A robot's wrist housing is closed by a cover on each side: gears in oil on the right, cables on the left. Both joints must keep out splashed coolant, and the right one must also hold its oil. You design the seal; 1,200 a year.

Seen from the side, with the tilt axis as origin, each joint face follows a belt round four circles: radius 120 at (0, 0) and (−300, 0), radius 60 at (−470, ±38). The face is 17 mm wide. On the right only, an oil wall crosses the room at x −355; it is 14 mm thick on the housing and about 10 mm on the cover.

Twelve M6 screws stand at (104, ±42), (42, ±104), (−90, ±112), (−200, ±112), (−310, ±111) and (−480, ±87). The tightened gap is 1.2 mm.

Gear oil and coolant call for nitrile rubber. A 1.5 mm sheet squeezed to 1.2 mm gives 20% compression, enough to take up small unevenness in two milled faces.

The piece is flat, so a steel-rule die cuts outline, openings and holes in one stroke. The rim follows the joint face at its full 17 mm width, and 6.6 mm holes clear the M6 screws.

A 12 mm bridge at x −355 seals the oil wall. It is wider than the cover's rib and narrower than the housing's wall, so it is pressed over the whole rib.

The left side has no such wall. I still use the same gasket there: its bridge lies idle across the cable room, but one die and one stock item serve both covers, and a fitter cannot put the wrong one on the oil side.

The model, in CadQuery:

```python
"""Wrist gasket."""

import math
import cadquery as cq

CLEAR = {3: 3.4, 4: 4.5, 5: 5.5, 6: 6.6, 8: 9, 10: 11, 12: 13.5, 16: 17.5}
CENTRE = (0, 0)


def polar(radius, angle, centre=CENTRE):
    return centre[0] + radius * math.cos(math.radians(angle)), centre[1] + radius * math.sin(math.radians(angle))


def heading(a, b):
    return math.degrees(math.atan2(b[1] - a[1], b[0] - a[0]))


def both_sides(*spots):
    """The spots and their mirror images, in order round an outline."""
    return (*((u, -v, *r) for u, v, *r in spots), *spots[::-1])


GASKET_SHEET = 1.5
CHEEK_R = 120
CHEEK = ((0, 0, CHEEK_R), (-300, 0, CHEEK_R), (-470, 38, 60), (-470, -38, 60), (-300, 0, CHEEK_R))
OIL_RIB = -355
WRIST_COVER_SCREWS = both_sides(polar(112, 22), polar(112, 68), (-90, 112), (-200, 112), (-310, 111), (-480, 87))


def belt(circles, grow=0):
    """The outline of a belt laid anticlockwise round circles (u, v, radius)."""
    normals = [heading(a, b) - math.degrees(math.acos((a[2] - b[2]) / math.dist(a[:2], b[:2]))) for a, b in zip(circles, circles[1:] + circles[:1])]
    wire = cq.Workplane("XY")
    for k, c in enumerate(circles):
        sweep = (normals[k] - normals[k - 1]) % 360
        start, middle, end = (polar(c[2] + grow, normals[k - 1] + part * sweep, c) for part in (0, 0.5, 1))
        wire = wire.lineTo(*start) if k else wire.moveTo(*start)
        wire = wire.threePointArc(middle, end)
    return wire.close()


t = GASKET_SHEET

rib = cq.Workplane("XY").center(OIL_RIB, 0).rect(12, 260).extrude(t)
openings = belt(CHEEK, -17).extrude(t).cut(rib)

sheet = (
    belt(CHEEK)
    .extrude(t)
    .cut(openings)
    .cut(cq.Workplane("XY").pushPoints(WRIST_COVER_SCREWS).circle(CLEAR[6] / 2).extrude(t))
)

result = sheet
```
